- Holds a car charger on an outdoor wall. One person with a screwdriver must get the charger off within a minute.
- Datum: the wall, and the height of the charger's lower rest.
- Lower rest: a boss facing down at height 0, with an M4 thread 20 mm from the wall. Cable glands leave 31 mm of width there.
- Upper hold: a strap on the charger's back, from height 154.7 to 168.7 mm. Its opening is 32.6 mm wide and lies 5.8 to 8 mm from the wall; the strap's rear is 2.6 mm from the wall. Beside the opening, its legs are 4.2 mm wide and can rest on something.
- The charger's back is 8 mm from the wall.
- Loads: 156 N down, from a 100 N tug and 5.7 kg; 200 N of leaning toward the wall.
- -20 to +45 °C, rain. 20,000 a year.

Removal should take one screw, so the charger hangs on an upright tongue and is locked by a single M4 screw through the foot. The tongue is 32 mm wide and 18 mm long, and its last 8 mm taper to find the strap. A 45° joggle sets it 5.95 mm off the wall, which makes room for the strap behind it.

All this can be bent from one strip, so a progressive die stamps it from 1.9 mm steel. The zinc protects it from rain.

If the foot, 24 mm wide, took the whole load, it would see 156 N × 19 mm / (24 × 1.9² / 6 mm³) = 206 MPa. That is close for this soft steel. Shoulders beside the tongue therefore carry the strap's legs and share the load, to be tested.

Three 5.5 mm holes take wall screws. The lowest is about 15 mm above the foot, close to the pull.

CAD program (build123d, mm):

```python
"""Wall bracket. Y is up, with 0 at 88.7 mm above the lower rest; Z points away from the wall, with 0 at the charger's back, 8 mm from the wall."""

from math import radians, tan
from build123d import *

NICHE_Y = -80
GLAND_Z = 29
LOCK_Z, LOCK_L = 12, 9  # boss for the bracket's screw
STRAP_Y = 66
STRAP_L = 14
TONGUE_W = 32
STAND_OFF = 8
SHEET, BEND_R, BRACKET_W, FOOT_W, JOGGLE = 1.9, 2, 50, 24, 45  # wall bracket
WALL_SCREWS = [(-15, 42), (15, 42), (0, -74)]  # the lowest stands close to the foot, which takes the pull of the cables
GLAND_WALL = Pos(0, NICHE_Y, GLAND_Z) * Rot(X=91)  # leans by its draft
FOOT_Y = (GLAND_WALL * Pos(0, LOCK_Z - GLAND_Z, LOCK_L)).position.Y
JOGGLE_Y, JOGGLE_H, FOOT_TOP = STRAP_Y - 16, STAND_OFF - SHEET - 0.15, LOCK_Z + 8
BRACKET_HALF = [(FOOT_W / 2, FOOT_Y - 5), (FOOT_W / 2, FOOT_Y + 5), (BRACKET_W / 2, FOOT_Y + 12), (BRACKET_W / 2, STRAP_Y),  # foot, plate, shoulder
                (TONGUE_W / 2, STRAP_Y), (TONGUE_W / 2, STRAP_Y + STRAP_L - 4), (TONGUE_W / 2 - 4, STRAP_Y + STRAP_L + 4)]  # tapered tongue

back, run = SHEET / 2 - STAND_OFF, JOGGLE_H / tan(radians(JOGGLE))
with BuildPart() as bracket:
    with BuildSketch(Plane.YZ):
        with BuildLine():
            FilletPolyline((FOOT_Y - SHEET / 2, FOOT_TOP), (FOOT_Y - SHEET / 2, back), (JOGGLE_Y, back), (JOGGLE_Y + run, back + JOGGLE_H),
                           (STRAP_Y + STRAP_L + 4, back + JOGGLE_H), radius=BEND_R + SHEET / 2)
        trace(line_width=SHEET)
    extrude(amount=BRACKET_W / 2, both=True)
    with BuildSketch():
        Polygon(*BRACKET_HALF, *[(-x, y) for x, y in BRACKET_HALF[::-1]], align=None)
    extrude(amount=FOOT_TOP + 1, both=True, mode=Mode.INTERSECT)
    with Locations(*WALL_SCREWS):
        Cylinder(5.5 / 2, 4 * STAND_OFF, mode=Mode.SUBTRACT)
    with Locations((0, FOOT_Y, LOCK_Z)):
        Cylinder(5 / 2, 4 * SHEET, rotation=(90, 0, 0), mode=Mode.SUBTRACT)

result = bracket.part
```
